A housing joins a flange to a motor and holds the gear between them. Heights count from the flange's face.

1. Flange: 53.92 mm spigot, 3 mm high; four M5 threads on a 73 mm circle at 0°. Screw heads 10 mm wide on a 105 mm circle stay free.
2. Coupling: 46 mm across, from 18.5 to 58.5. Its clamp screw at 52 is reached from one side, at 270°; a small plug goes in at 18 on the same side. A box, held by M3 screws at 43.5 and 63.5, later covers both.
3. Lip seal 24 × 3 at 59, fitted from below, on an 18 mm shaft.
4. Crossed-roller bearing, 41 mm outside and 5 wide, at 66.5; its outer ring is clamped without play.
5. Gear ring 60 × 6.5 at 97.5, with twelve M3 screws on a 54 mm circle. It also centres the motor. The gear's cup, 42.6 mm across, turns below it, down to 77.5.
6. Motor face at 101: 66 mm square, four M5 screws on an 80 mm circle at 45°, O-ring 61 × 1.
7. Torque 50 N·m; the drive warms by 40 K. Sixty a year.

Gear ring and bearing are steel, and their seats must not open as the drive warms. Over 60 mm and 40 K an aluminium seat would grow about 26 µm more than the ring; one in 303 stainless grows about 12. So in 303, as drawn, the gear ring's seat still opens by 12 µm, which it must not, and only the grip of its screws keeps it centred: 12 × 2 kN × 0.15 × 27 mm is 97 N·m, against 50. The bearing's seat grows 8 µm more than its ring. That leaves about 2 µm of a 10 µm press, but M6 allows a press of only 4 µm, and such a seat opens by 4 µm, with only the ring nut to grip the ring. The housing must therefore be turned from 430F stainless instead. It grows by about 10.5 µm per metre and kelvin, against 12 for the rings, so the two seats close by about 4 and 2.5 µm as the drive warms. It needs no paint either.

Round the coupling it is a tube of 60 mm with a 54 mm bore. Away from its openings, the 3 mm wall sees only about 3 MPa at 50 N·m. The foot, 88 mm across, stays 3.5 mm clear of the outer screw heads.

A bulkhead divides the coupling's room from the gear's grease and holds the lip seal. Above it the bearing is pressed 0.01 mm tight against an undercut shoulder, and an M44 × 1 thread takes a ring nut that clamps it. The 60 mm seat at the top is shallower than the gear ring, which stands out 3 mm to centre the motor.

The head is milled to 66 mm square. A 14 mm window and a 10 mm access hole pierce the side that the box covers.

The model, in FreeCAD:

```python
"""Drive housing. Its z = 0 is the flange's face, but the heights named _Z, UNDERCUT_END and SOCKET_BOX_SCREWS count from FLANGE_T (12 mm) below it."""

import math
import FreeCAD as App
import Part
from FreeCAD import Vector

JOURNAL = 0.01  # comes off the crossed rollers' seat, M6
LEAD = 0.5  # lead-in chamfer
EDGE = 0.3  # broken edge
PITCH = {2.5: 0.45, 3: 0.5, 4: 0.7, 5: 0.8, 6: 1}
CLEAR = {2.5: 2.7, 3: 3.4, 4: 4.5, 5: 5.5, 6: 6.6}
ROLLER_BEARING = (30, 41, 5)  # crossed rollers
OUTPUT_SEAL = (18, 24, 3)
FLANGE_T = 12
DOG_Z = 19.5
DOG_L = 11
MOTOR_Z = 113
HOUSING_D = 60
HOUSING_BORE = 54
FOOT_D, FOOT_T, FOOT_BEVEL, FOOT_BLEND = 88, 5, 1, 1.5
FOOT_SCREWS = (36.5, 4, 0)
MOTOR_W, MOTOR_CORNER_D, HEAD_T = 66, 90, 13
MOTOR_SCREWS = (40, 4, 45)
HOUSING_L = MOTOR_Z - FLANGE_T
COUPLING_L = 40
COUPLING_HUB = 13
COUPLING_Z = DOG_Z + DOG_L
WINDOW_D, WINDOW_Z = 14, 31
ACCESS_D, ACCESS_Z = 10, COUPLING_Z + COUPLING_L - COUPLING_HUB / 2
BULKHEAD_Z, BULKHEAD_BORE, BULKHEAD_T, CUP_ROOM_Z, CUP_ROOM_D = 71, 22, 4.5, 90, 45
ROLLER_Z = 78.5
ROLLER_SHOULDER_BORE = 37.5
UNDERCUT_W = 1
UNDERCUT = 0.6
RING_THREAD = 44
RING_PITCH = 1
RING_RELIEF_W = 2
RING_NUT_Z = ROLLER_Z + ROLLER_BEARING[2]
RING_RELIEF_Z = RING_NUT_Z - LEAD  # the seat ends short of the bearing's outer ring, so that the nut bears on the ring alone
GEAR_RING, GEAR_RING_SEAT = (61, 1), 0.75  # O-ring between housing and motor
FLEX_Z = 89.5
FLEX_L = 26.5
SPLINE_D = 60
SPLINE_T = 6.5
SPLINE_SCREWS = (27, 12, 0)
SPLINE_THREAD_DEPTH = 6.5
SPLINE_Z = FLEX_Z + FLEX_L - SPLINE_T
SOCKET_BOX_SCREWS, SOCKET_BOX_THREAD_DEPTH = [(55.5, 0), (75.5, 0)], 5
HOUSING_PROFILE = [(FOOT_D, 0, EDGE), (FOOT_D, FOOT_T, FOOT_BEVEL), (HOUSING_D, FOOT_T), (HOUSING_D, HOUSING_L - HEAD_T),
                   (MOTOR_CORNER_D, HOUSING_L - HEAD_T), (MOTOR_CORNER_D, HOUSING_L)]
GEAR_SEAT_D = GEAR_RING[0] + 2 * GEAR_RING[1]
ROLLER_SEAT = ROLLER_BEARING[1] - JOURNAL
SEAT_UNDERCUT_D = ROLLER_BEARING[1] + UNDERCUT
SEAT_RELIEF_D = RING_THREAD + 0.5 * RING_PITCH
UNDERCUT_END, RING_THREAD_Z = ROLLER_Z + UNDERCUT_W, RING_RELIEF_Z + RING_RELIEF_W
HOUSING_INSIDE = [(d, z - FLANGE_T, *c) for d, z, *c in [
    (HOUSING_BORE, FLANGE_T, LEAD), (HOUSING_BORE, BULKHEAD_Z), (OUTPUT_SEAL[1], BULKHEAD_Z, EDGE), (OUTPUT_SEAL[1], BULKHEAD_Z + OUTPUT_SEAL[2]),
    (BULKHEAD_BORE, BULKHEAD_Z + OUTPUT_SEAL[2]), (BULKHEAD_BORE, BULKHEAD_Z + BULKHEAD_T), (ROLLER_SHOULDER_BORE, BULKHEAD_Z + BULKHEAD_T),
    (ROLLER_SHOULDER_BORE, ROLLER_Z), (SEAT_UNDERCUT_D, ROLLER_Z), (SEAT_UNDERCUT_D, UNDERCUT_END), (ROLLER_SEAT, UNDERCUT_END), (ROLLER_SEAT, RING_RELIEF_Z, EDGE),
    (SEAT_RELIEF_D, RING_RELIEF_Z), (SEAT_RELIEF_D, RING_THREAD_Z), (RING_THREAD, RING_THREAD_Z), (RING_THREAD, CUP_ROOM_Z - LEAD), (CUP_ROOM_D, CUP_ROOM_Z),
    (CUP_ROOM_D, SPLINE_Z, EDGE), (SPLINE_D, SPLINE_Z), (SPLINE_D, MOTOR_Z - GEAR_RING_SEAT, EDGE), (GEAR_SEAT_D, MOTOR_Z - GEAR_RING_SEAT), (GEAR_SEAT_D, MOTOR_Z)]]
UP = Vector(0, 0, 1)
OVERSHOOT = 1  # hole cutters start this far outside the face


def polar(r, angle):
    return r * math.cos(math.radians(angle)), r * math.sin(math.radians(angle))


def pattern(r, count, first):
    return [polar(r, first + 360 * k / count) for k in range(count)]


def chamfered(profile, inside=False):
    """A profile's (diameter, z) points with each chamfer drawn out."""
    to_face = -1 if not inside else 1
    points = [(profile[0][0] + to_face, profile[0][1]), *profile, (profile[-1][0] + to_face, profile[-1][1])]
    out = []
    for before, (d, z, *chamfer_size), after in zip(points, points[1:], points[2:]):
        for d1, z1, *_ in (before, after) if chamfer_size else ():
            share = chamfer_size[0] / math.hypot((d1 - d) / 2, z1 - z)
            out.append((d + (d1 - d) * share, z + (z1 - z) * share))
        if not chamfer_size:
            out.append((d, z))
    return out


def half_section(outside, bore):
    """The half section of a turned piece, for revolve."""
    inner = chamfered(bore, inside=True)
    points = [Vector(d / 2, 0, z) for d, z in chamfered(outside) + inner[::-1]]
    return Part.Face(Part.makePolygon(points + points[:1]))


def from_above(z, places):
    return [Vector(x, y, z) for x, y in places]


def underside(z, across=0):
    """A point on the housing's underside, z along the axis."""
    return Vector(-across, -HOUSING_D / 2, z - FLANGE_T)


def drilled(d, depth, mouth, way=UP):
    """The cutter of a hole; way points out of the face that it is drilled into."""
    return Part.makeCylinder(d / 2, depth + OVERSHOOT, mouth + way * OVERSHOOT, way * -1)


def tapped_blind(d, depth, mouth, way=UP):
    return [drilled(d, depth, mouth, way),
            drilled(d - PITCH[d], depth + 2 * PITCH[d], mouth, way)]


UNDERSIDE_WAY = Vector(0, -1, 0)

housing = half_section(HOUSING_PROFILE, HOUSING_INSIDE).revolve(Vector(0, 0, 0), UP, 360)
foot_edge = [e for e in housing.Edges
             if isinstance(e.Curve, Part.Circle)
             and abs(e.Curve.Radius - HOUSING_D / 2) < 1e-4
             and abs(e.CenterOfMass.z - FOOT_T) < 1e-4]
housing = housing.makeFillet(FOOT_BLEND, foot_edge)

head_z = HOUSING_L - HEAD_T
around_head = Part.makeCylinder(MOTOR_CORNER_D, HEAD_T, Vector(0, 0, head_z))
around_head = around_head.cut(Part.makeBox(MOTOR_W, MOTOR_W, HEAD_T, Vector(-MOTOR_W / 2, -MOTOR_W / 2, head_z)))
housing = housing.cut(around_head)

holes = []
for place in from_above(FOOT_T, pattern(*FOOT_SCREWS)):
    holes.append(drilled(CLEAR[5], FOOT_T, place))
for place in from_above(HOUSING_L, pattern(*MOTOR_SCREWS)):
    holes.append(drilled(5, HEAD_T, place))
for place in from_above(SPLINE_Z - FLANGE_T, pattern(*SPLINE_SCREWS)):
    holes += tapped_blind(3, SPLINE_THREAD_DEPTH, place)
for z, d in ((WINDOW_Z, WINDOW_D), (ACCESS_Z, ACCESS_D)):
    holes.append(drilled(d, HOUSING_D / 4, underside(z), UNDERSIDE_WAY))
for screw in SOCKET_BOX_SCREWS:
    holes += tapped_blind(3, SOCKET_BOX_THREAD_DEPTH, underside(*screw), UNDERSIDE_WAY)
for hole in holes:
    housing = housing.cut(hole)

result = housing.removeSplitter()
Part.show(result)
```
